- Job: the sliding part between a climbing robot's two frames. It runs on rails and carries the turning bearing.
- Datum: bearing axis, back face z = 0, y up.
- Behind: blocks on the rail carriages, held by sixteen M3 screws from the front at x = ±44 and ±64, y = ±17.5 and ±32.5.
- In front: a bearing ring 120 mm across, seated at z = 7, with eight M5 screws on a 105 mm circle. Its inner ring, 85 mm across, turns flush with that seat.
- Steering actuator: an M5 pivot at (−57, 289), 188 N.
- Cylinder bracket: under the back face, 24 mm wide, ending at y = −145, with M4 screws at (26, −126) and (26, −96). The rod pushes 393 N along y at x = 0, z = −20.
- Bearing moment: 152 N m.
- Room: a nut passes 1.5 mm behind the back face.
- Wet; two a year.

One flat plate can join rails, bearing, actuator and cylinder, so I rout it from 8 mm 6061-T6 and anodise it.

The bearing sits in a recess 1 mm deep, which centres it. The ring covers the inner carriage screws, so all heads are sunk 4 mm. A step of 92 mm, 1 mm below the seat, keeps the turning ring free. The bore below it is 84 mm, which leaves 3.6 mm of metal beside the nearest screw holes and 2.1 mm beside the recesses for their heads.

Across the rails, carriages and ring screws lie at nearly the same distance from the axis, 54 and 52.5 mm, so the moment passes almost straight through. Up and down, the carriages lie only 25 mm from it, and the plate has to bend. The lowest ring screw then pulls 724 N on a strip 22 mm wide and 7 mm thick, which spans 88 mm between carriage screws. That makes about 115 MPa beside its hole, even without the steel ring's help; the alloy yields at 240 MPa or more.

A triangular tip reaches up to the actuator's pivot. Four windows and 5 mm deep back pockets lighten it.

A tongue 24 mm wide runs down to the cylinder bracket. The rod acts 24 mm behind its mid-plane and 26 mm to one side, which stresses it to about 60 MPa at a screw hole.

The model, in CadQuery:

```python
"""Slider."""

import math
import cadquery as cq

CLEAR = {3: 3.4, 4: 4.5, 5: 5.5}  # clearance holes, ISO 273
SEAT_PLAY = 0.1
CORNER_R = 5
INSIDE_R = 10
RAIL_SPAN = 108
CARRIAGE_HOLES = (20, 15)
CARRIAGE_SPAN = 50
LUG_T = 4
LUG_Y = -143
LUG_SCREWS = (19, 49)
SLIDER_T = 8
SLIDER_W = 144
SLIDER_LOW, SLIDER_CHIN = -45, -64
TONGUE_X, TONGUE_W, TONGUE_END = 26, 24, LUG_Y - LUG_T / 2  # it lies to one side of the rod and ends with the lug
APEX, APEX_ANGLE = (-57, 289), 30
APEX_R = SLIDER_W / 2 + APEX[0]
SLIDER_WINDOWS = [(-40, 40, 72, 94), (-32, 32, 102, 136), (-32, 12, 146, 168), (-40, -14, 190, 212)]
SLIDER_POCKETS, SLIDER_POCKET_DEEP = [(-67, -45, 50, 96), (45, 67, 50, 92), (-67, -37, 100, 184), (-67, -45, 188, 270)], 5  # in its back
SLIDER_SINK, SLIDER_CBORE = 4, 6.5
BEARING_OD = 120
BEARING_PCO = 105
BEARING_HOLES = 8
BEARING_RECESS, BEARING_RELIEF, RELIEF_DEEP, SLIDER_BORE = 1, 92, 2, 84


def polar(r, angle):
    return r * math.cos(math.radians(angle)), r * math.sin(math.radians(angle))


def ring_of(d, count, start=0):
    return [polar(d / 2, start + k * 360 / count) for k in range(count)]


def grid(dx, dy, x=0, y=0):
    return [(x + i * dx / 2, y + j * dy / 2) for i in (-1, 1) for j in (-1, 1)]


def windows(rows, radius, depth):
    blocks = cq.Workplane("XY")
    for x0, x1, y0, y1 in rows:
        block = cq.Workplane("XY").box(x1 - x0, y1 - y0, depth, centered=False).edges("|Z").fillet(radius)
        blocks = blocks.add(block.translate((x0, y0, 0)))
    return blocks


CARRIAGES = grid(RAIL_SPAN, CARRIAGE_SPAN)
CARRIAGE_SCREWS = [p for x, y in CARRIAGES for p in grid(*CARRIAGE_HOLES, x, y)]
RING_SCREWS = ring_of(BEARING_PCO, BEARING_HOLES)
TONGUE_SIDES = (TONGUE_X - TONGUE_W / 2, TONGUE_X + TONGUE_W / 2)
TONGUE_SCREWS = [(TONGUE_X, TONGUE_END + y) for y in LUG_SCREWS]


def slider_plate():
    half, (near, far) = SLIDER_W / 2, TONGUE_SIDES
    tip = APEX[1] + APEX_R / math.tan(math.radians(APEX_ANGLE / 2))
    knee = tip - SLIDER_W / math.tan(math.radians(APEX_ANGLE))
    tongue = [(near, SLIDER_CHIN), (near, TONGUE_END), (far, TONGUE_END), (far, SLIDER_CHIN)]
    body = [(half, SLIDER_LOW), (half, knee), (-half, tip), (-half, SLIDER_LOW), (-far, SLIDER_CHIN)]
    plate = cq.Workplane("XY").polyline(tongue + body).close().extrude(SLIDER_T)
    plate = plate.edges("|Z").edges(">Y").fillet(APEX_R)
    plate = plate.edges("|Z").filter(lambda e: TONGUE_END + 1 < e.Center().y < knee + 1).fillet(INSIDE_R)
    return plate.edges("|Z").edges("<Y").fillet(3)


def bearing_seat():
    seat, relief, bore = (BEARING_OD + SEAT_PLAY) / 2, BEARING_RELIEF / 2, SLIDER_BORE / 2
    return (
        cq.Workplane("XZ")
        .polyline([
            (0, 0),
            (bore, 0),
            (bore, SLIDER_T - RELIEF_DEEP),
            (relief, SLIDER_T - RELIEF_DEEP),  # the step clears the turning ring and its seal
            (relief, SLIDER_T - BEARING_RECESS),
            (seat, SLIDER_T - BEARING_RECESS),
            (seat, SLIDER_T - 0.3),
            (seat + 0.3, SLIDER_T),
            (0, SLIDER_T),
        ])
        .close()
        .revolve(360, (0, 0), (0, 1))
    )


slider = (
    slider_plate()
    .cut(windows(SLIDER_WINDOWS, CORNER_R, SLIDER_T))
    .cut(windows(SLIDER_POCKETS, CORNER_R, SLIDER_POCKET_DEEP))
    .cut(bearing_seat())
)
slider = (
    slider.faces(">Z").workplane(origin=(0, 0, SLIDER_T))
    .pushPoints(CARRIAGE_SCREWS).cboreHole(CLEAR[3], SLIDER_CBORE, SLIDER_SINK)
    .pushPoints(RING_SCREWS).hole(5)  # M5
    .pushPoints([APEX]).hole(CLEAR[5])
    .pushPoints(TONGUE_SCREWS).hole(4)  # M4
)

result = slider
```
